Needed: the fork that carries a prosthetic index finger on the palm, 100 a year. Datum: knuckle pin axis along x, z toward the fingertip, -y to the palm (mm).

- Pin 3 x 18, fixed here. The finger's hub turns on it, 0 to 90° toward the palm: 11.4 wide, radius 6.2, faces recessed 0.5 within radius 5.2. A pulley in it has radius 7.8 and is 4.6 wide.
- The open hub rests on this piece at z = 1, between y = 6.6 and 8.8.
- One torsion spring each side: wire 0.6, mean radius 4.7, coil 3.7 long, fixed leg 7.5 toward -z.
- Palm seat at z = -11.5, with a right-angled groove along x, 13.2 long, its bottom line at y = 1.3, 4.3 deep, front face at 40° to the seat. Two M2 screws enter square to that face at x = ±3.6.
- A 0.6 cord passes the seat at y = -5.5.
- The next finger leaves 10.4 on the -x side.
- Load: 20 N, 77 from the pin, backward or sideways.

The fork has pockets, slots and a slanted key, and only a hundred are needed, so I print it in PA12 powder and ream the pin's bore through both cheeks in one pass.

The gap is 12.2 mm, 0.4 mm a side round the hub. In each cheek a 3 mm deep pocket holds a spring, with a slot for its fixed leg. The arbor inside the coil also grips the pin, in a 2.9 mm bore. It stands 0.7 mm proud into the hub's recess and leaves 0.2 mm of play a side, so no washers are needed.

A 20 N knock puts 20 × 77 / 7.7 = 200 N on the two stops behind the pin. Each touches over about 2.8 × 2.2 mm, so 16 MPa, which the nylon takes.

Underneath, a vee key enters the groove, with 0.5 mm left free along its rear face. Its front face is square to the screws, so they draw the key against the groove there and the block down on its seat at once. Brass inserts take their threads. The cord's hole is flared toward the pulley.

CAD program (FreeCAD, mm):

```python
"""Index block."""

import math
import FreeCAD as App
import Part
from FreeCAD import Vector

TIGHT_D = 2.9
SIDE_GAP, END_PLAY = 0.4, 0.2                           # the gap beside a hub; what the thrust bosses leave of that
LEAD_IN = 0.3                                           # chamfer at the mouth of a bore
HUB_R = 6.2
PULLEY_WIDTH = 4.6
SPRING_WIRE, SPRING_R, SPRING_SHORT = 0.6, 4.7, 7.5     # wire, radius and short leg of the knuckle's springs
SPRING_ARBOR, SPRING_DEPTH = 3.9, 3
POCKET_PLAY = 0.2
HUB_RELIEF = 0.5
STOP_Z = 1
STOP_X = PULLEY_WIDTH / 2 + 0.6                         # a knuckle's stops stand beside its pulley
FORK = 6.1
LEFT, RIGHT = (10.1, 10.1, 8), (10.7, 11.9, 6)          # of each cheek: x at the foot, x at the top, z of the top
EDGES = (1.2, 5)
BLOCK_FOOT, BLOCK_FLOOR, BLOCK_HALF = -11.5, -8.3, 9
KEY_HALF, KEY_AT, KEY_FACE = 6.4, (-1.2, -13.7), 2.8    # vee key under a block; y, z of its inserts, and their distance from its ridge
KEY_SLANT = 40
KEY_SCREW_X = 3.6
NOTCH = (4.3, 1.8, 2)                                   # in the left cheek: y of its back, z of its floor, depth
CORD_Y = -5.5                                           # tendon hole in the block's floor
FOOT_EDGE = 0.7                                         # radius of the front edge of a block's foot
FAR = 60


def outline(*corners):
    """A face through corners (u, v); a third number rounds that corner."""
    points = [Vector(c[0], c[1], 0) for c in corners]
    starts, ends, arcs = [], [], []
    for i, corner in enumerate(corners):
        p = points[i]
        start, end, arc = p, p, None
        if len(corner) > 2:
            radius = corner[2]
            a = (points[i - 1] - p).normalize()
            b = (points[(i + 1) % len(points)] - p).normalize()
            half = a.getAngle(b) / 2
            start = p + a * (radius / math.tan(half))
            end = p + b * (radius / math.tan(half))
            middle = p + (a + b).normalize() * (radius / math.sin(half) - radius)
            arc = Part.Arc(start, middle, end).toShape()
        starts.append(start)
        ends.append(end)
        arcs.append(arc)
    edges = []
    for i, arc in enumerate(arcs):
        edges.append(Part.LineSegment(ends[i - 1], starts[i]).toShape())
        if arc:
            edges.append(arc)
    return Part.Face(Part.Wire(edges))


def oblong(u0, u1, v0, v1):
    return outline((u0, v0), (u1, v0), (u1, v1), (u0, v1))


def disc(radius):
    return Part.Face(Part.Wire(Part.makeCircle(radius)))


def across(sketch, x0, x1):
    """Extrudes a side view (y, z) from x0 to x1."""
    sketch.Placement = App.Placement(Vector(x0, 0, 0), App.Rotation(Vector(1, 1, 1), 120))
    return sketch.extrude(Vector(x1 - x0, 0, 0))


def through(sketch, y0, y1):
    """Extrudes a front view (x, z) from y0 to y1."""
    sketch.Placement = App.Placement(Vector(0, y0, 0), App.Rotation(Vector(1, 0, 0), 90))
    return sketch.extrude(Vector(0, y1 - y0, 0))


def upright(sketch, z0, z1, at):
    """Extrudes a plan (x, y) from z0 to z1."""
    sketch.Placement = at * App.Placement(Vector(0, 0, z0), App.Rotation())
    return sketch.extrude(at.Rotation.multVec(Vector(0, 0, z1 - z0)))


def lead_in(x, out, d, over):
    """Chamfers the mouth of a bore in the face at `x`; `over` runs it on through a slanted face."""
    radius, axis = d / 2 + LEAD_IN, Vector(out, 0, 0)
    cone = Part.makeCone(0, radius, radius, Vector(x - out * radius, 0, 0), axis)
    return cone.fuse(Part.makeCylinder(radius, over, Vector(x, 0, 0), axis))


def pin_hole(part, d, walls, over):
    """A bore along x through walls (left face, right face), with a lead-in at each."""
    part = part.cut(across(disc(d / 2), -FAR, FAR))
    for wall in walls:
        for x, out in zip(wall, (-1, 1)):
            part = part.cut(lead_in(x, out, d, over))
    return part


def polar(radius, degrees):
    return radius * math.cos(math.radians(degrees)), radius * math.sin(math.radians(degrees))


def pocket_r():
    return leg_seat() + POCKET_PLAY


def leg_seat():
    """Both legs bear on faces this far behind the pin."""
    return SPRING_R + SPRING_WIRE / 2


def thrust_boss(radius, start, face, out, proud):
    """A round boss from x = start that stands proud of a side face, with a lead-in for the mating face."""
    boss = across(disc(radius), *sorted((start, face)))
    tip = Part.makeCone(radius, radius - min(proud, LEAD_IN), proud, Vector(face, 0, 0), Vector(out, 0, 0))
    return boss.fuse(tip)


def spring_pocket(part, face, inward, proud):
    """Pocket and the slot of the short leg, sunk from the side face at x = face. The arbor's end takes the joint's thrust."""
    floor, seat = face + inward * SPRING_DEPTH, leg_seat()
    part = part.cut(across(disc(pocket_r()), *sorted((face - inward, floor))))
    part = part.cut(across(oblong(seat - 1, seat, 0, -(SPRING_SHORT + 0.5)), *sorted((face - 1.5 * inward, floor))))
    return part.fuse(thrust_boss(SPRING_ARBOR, floor, face, -inward, proud)).removeSplitter()


def knuckle_inside(part, fork, left, right):
    """The opening stops, the springs' pockets and the pin's seat."""
    front, back, proud = HUB_R + 0.4, BLOCK_HALF - 0.2, SIDE_GAP + HUB_RELIEF - END_PLAY
    for side in (-1, 1):
        stop = across(outline((front, STOP_Z), (front, -4.6), (back - 1, -4.6), (back, -3), (back, STOP_Z)),
                      *sorted((side * STOP_X, side * (fork + 1))))
        part = part.fuse(stop).removeSplitter()
        part = spring_pocket(part, side * fork, side, proud)
    return pin_hole(part, TIGHT_D, [(-left, proud - fork), (fork - proud, right)], 0.5)


KEY_SCREWS = [App.Placement(Vector(side * KEY_SCREW_X, *KEY_AT), App.Rotation(Vector(1, 0, 0), 180 - KEY_SLANT)) for side in (-1, 1)]


def key_section():
    """Its front face is square to the screws."""
    top = BLOCK_FOOT
    y, z = (a + b for a, b in zip(KEY_AT, polar(KEY_FACE, -KEY_SLANT)))
    slope = math.tan(math.radians(KEY_SLANT))
    return outline((y - (top - z) / slope, top), (y, z), (y + (top - z) * slope, top))


(left0, left1, left_top), (right0, right1, right_top) = LEFT, RIGHT
part = through(outline((-left0, BLOCK_FOOT, 1), (right0, BLOCK_FOOT, 1), (right1, right_top + 0.2, 3), (FORK, right_top + 0.2, 0.8), (FORK, BLOCK_FLOOR, 0.6),
                       (-FORK, BLOCK_FLOOR, 0.6), (-FORK, left_top + 0.2, 0.8), (-left1, left_top + 0.2, 3)), -BLOCK_HALF, BLOCK_HALF)
for side, top, edge, wide in ((-1, left_top, EDGES[0], LEFT), (1, right_top, EDGES[1], RIGHT)):
    # Each cheek slopes back from the ledge at the foot, and is rounded over the pin
    part = part.cut(across(outline((-10, -10.3), (-BLOCK_HALF, -10.3), (-8.5, -9.6), (-7.4, top, 6.8), (BLOCK_HALF + 0.1, top, 5.8),
                                   (BLOCK_HALF + 0.1, -9), (12, -9), (12, 12), (-10, 12)), *sorted((0, side * 15))))
    # Its outer front edge is rounded all the way up
    lean = math.degrees(math.atan2(wide[1] - wide[0], top - BLOCK_FOOT))
    slant = App.Placement(Vector(side * wide[0], -BLOCK_HALF, BLOCK_FOOT),
                          App.Rotation(Vector(1, 0, 0), -3) * App.Rotation(Vector(0, 1, 0), side * lean))
    part = part.cut(upright(outline((side * 0.1, -0.1, edge), (side * 0.1, edge + 1), (side * 2, edge + 1), (side * 2, -2),
                                    (-side * (edge + 1), -2), (-side * (edge + 1), -0.1)), -2, 25, slant))
part = part.removeSplitter()

left, right = (foot + (top - foot) * BLOCK_FOOT / (BLOCK_FOOT - high) - 0.1 for foot, top, high in (LEFT, RIGHT))
part = knuckle_inside(part, FORK, left, right)
back, low, deep = NOTCH
notch = across(oblong(-12, back, low, 12), -FORK - deep, -FORK)
part = part.cut(notch.cut(across(disc(SPRING_ARBOR + 0.1), -FORK - deep, -FORK)))
part = part.fuse(across(key_section(), -KEY_HALF, KEY_HALF)).removeSplitter()
for at in KEY_SCREWS:
    part = part.cut(upright(disc(1.5), -4.4, 0, at))
part = part.cut(across(outline((-BLOCK_HALF, BLOCK_FOOT, FOOT_EDGE), (-BLOCK_HALF, BLOCK_FOOT + 1), (-10, BLOCK_FOOT + 1), (-10, BLOCK_FOOT - 1),
                               (1 - BLOCK_HALF, BLOCK_FOOT - 1), (1 - BLOCK_HALF, BLOCK_FOOT)), -15, 15))
# Flared tendon hole
cord = Part.makeCone(0.7, 0.9, BLOCK_FLOOR - 0.9 - BLOCK_FOOT, Vector(0, CORD_Y, BLOCK_FOOT))
flare = Part.makeCone(0.9, 1.8, 0.9, Vector(0, CORD_Y, BLOCK_FLOOR - 0.9))
part = part.cut(cord.fuse(flare))

result = part.removeSplitter()
Part.show(result)
```
